A ring round the forearm, 108 mm across, hangs on a tilt hinge whose axis is level with the ring's elbow-side end face and 70 mm from the ring's axis; this part joins the ring to the hinge's two side plates and ends the tilt toward the ring at 20° to 21°. The ring has M2.5 threads 9 mm each side of the middle, 3.5 mm in from that end face. The plates' inner faces stand 28 mm apart, with M2.5 screws 57.5 mm from the ring's axis, 1 and 8 mm beyond the end face, reaching 5 mm in. Between them a stem, 10 mm square, runs from the hinge toward the elbow; a gear 17 mm across sits with it on the hinge's axis, 0.5 to 3.5 mm from one plate. The stop must take 3.7 N m; two a year.

The block fills the 28 mm between the plates, and its back is hollowed to the ring's 54 mm radius, so it cannot rock sideways. Its outer face lies 60.5 mm from the ring's axis, 9.5 mm short of the hinge.

It runs 11 mm past the ring's end face, which gives the plate screws metal and makes the stop. The stem meets the block's far edge when 9.5 cos θ − 11 sin θ = 5 mm, at 20.6°. The edge then takes 3.7 N m / 13.6 mm = 270 N.

The ring screws sit only 3.5 mm from the edge over which the block levers. That puts up to 3.7 N m / 3.5 mm / 2 = 530 N on each, or 156 MPa in an M2.5 thread: the joint to watch. They are countersunk, as the hinge's gear turns 1 mm from the block's face and partly over one of them, where a cap head would stand 2.5 mm high.

The block is milled from 6061-T6, with blind threads in its sides.

The model, in build123d:

```python
"""Ring block. The origin is on the ring's axis, 16 mm inside its elbow-side end face; z points to the wrist, -y to the hinge."""

from build123d import *

PITCH = {2: 0.4, 2.5: 0.45, 3: 0.5, 4: 0.7, 6: 0.75}  # ISO 261; M6 is the fine thread
CLEAR = {2: 2.4, 2.5: 2.9, 3: 3.4, 4: 4.5}  # ISO 273
SINK = 2.24  # ISO 10642 head, in diameters
SADDLE_SCREW = 9
TEE_GAP = 14
FORE_RING_D = 108
FORE_SCREW_Z = -12.5
TEE_BLOCK_Y = -60.5
TEE_BLOCK_Z = (-27, -9)
TEE_SCREWS = [(-57.5, -17), (-57.5, -24)]
X = Vector(1, 0, 0)
Y = Vector(0, 1, 0)
DOWN = (Align.CENTER, Align.CENTER, Align.MAX)
CUT = Mode.SUBTRACT


def both(half):
    return -half, half


def facing(points, out):
    return [Plane(Vector(p), z_dir=out).location for p in points]


def panel(us, vs, mode=Mode.ADD):
    with Locations((sum(us) / 2, sum(vs) / 2)):
        Rectangle(abs(us[1] - us[0]), abs(vs[1] - vs[0]), mode=mode)


def drill(points, out, diameter, depth, blind=False):
    """Holes in a face that looks toward out; a blind one ends in the drill's point."""
    with Locations(*facing(points, out)):
        Cylinder(diameter / 2, depth, align=DOWN, mode=CUT)
        if blind:
            with Locations((0, 0, -depth)):
                Cone(0, diameter / 2, 0.3 * diameter, align=DOWN, mode=CUT)


def cone_mouth(points, out, bore, mouth):
    with Locations(*facing(points, out)):
        Cone(bore / 2, mouth / 2, (mouth - bore) / 2, align=DOWN, mode=CUT)


def tap(points, out, size, depth, blind=False):
    drill(points, out, size, depth)
    if blind:
        drill(points, out, size - PITCH[size], depth + 2 * PITCH[size], blind=True)


def countersink(points, out, size, depth):
    drill(points, out, CLEAR[size], depth)
    cone_mouth(points, out, CLEAR[size], SINK * size)


TEE_BLOCK_SCREWS = [(x, TEE_BLOCK_Y, FORE_SCREW_Z) for x in both(SADDLE_SCREW)]

with BuildPart() as part:
    with BuildSketch(Plane.XY.offset(TEE_BLOCK_Z[0])):
        panel(both(TEE_GAP), (TEE_BLOCK_Y, 0))
        Circle(FORE_RING_D / 2, mode=CUT)
    extrude(amount=TEE_BLOCK_Z[1] - TEE_BLOCK_Z[0])
    countersink(TEE_BLOCK_SCREWS, -Y, 2.5, 10)
    for side in both(1):
        tap([(side * TEE_GAP, *p) for p in TEE_SCREWS], X * side, 2.5, 6, blind=True)

result = part.part
```
